A thin plastic cover fits over an aluminium deck with a narrow gap along each side. In flight it would drum against the deck's edge. This strip fills the gap along one concave side; each aircraft has two, so 200 a year.

Take the centre of the side's curve, outside the aircraft, as datum:
- Deck edge: radius 240 mm. It runs about 85 mm each way from the middle before the corner begins.
- Cover's inner face: radius 238.75 mm at deck level, leaning inward by 3° as it rises. The straight part of the wall ends 3 mm above the deck.
- Screw heads, 5.7 mm across, stand on the deck at radius 244.6 mm.
- The cover is pushed down from above and taken off for service.
- Outdoor temperatures, some damp.

The strip must be soft enough for the cover to slide down over it, yet always touch. I use 3 mm foam, cut flat by laser to the side's own curve, so it lies on the deck without being bent and needs no tool. It is stuck down with double-sided tape.

Its outer edge has a radius of 237.85 mm, 0.9 mm beyond the cover's inner face. The cover therefore squeezes a 3.5 mm wide strip by about a quarter. The width is set from behind: the inner edge, at 241.35 mm, passes the screw heads by 0.4 mm. The 3 mm height uses the straight part of the wall and no more. At 168 mm long it stops just before the deck's corners.

The price is a narrow seat: only about 1.35 mm of the width lies on the deck, so the bond should be watched on the first covers taken off.

The part in OpenSCAD (millimetres):

```openscad
// Side gasket. The origin is the aircraft's middle, on top of the deck, with Z up;
// the centre of the side's curve lies at X = 381.

$fn = 720;

LOW = 380;
PLATE = 1.5;
GAP = 40;
FLOOR = LOW + PLATE;
DECK = FLOOR + GAP + PLATE;
WAIST_X = 146;
SIDE_RX = 235;
WALL = 1.5;
DRAFT = 3;
GASKET_T = 3;
GASKET_W = 3.5;
GASKET_SQUEEZE = 0.9;

waist = WAIST_X;
side_r = SIDE_RX;
half_length = 84;

inset = (DECK - LOW) * tan(DRAFT) + WALL - GASKET_SQUEEZE;

module strip() {
    linear_extrude(GASKET_T)
        intersection() {
            translate([waist + side_r, 0])
                difference() {
                    circle(side_r + inset + GASKET_W);
                    circle(side_r + inset);
                }
            square([2 * waist + 60, 2 * half_length], center = true);
        }
}

strip();
```
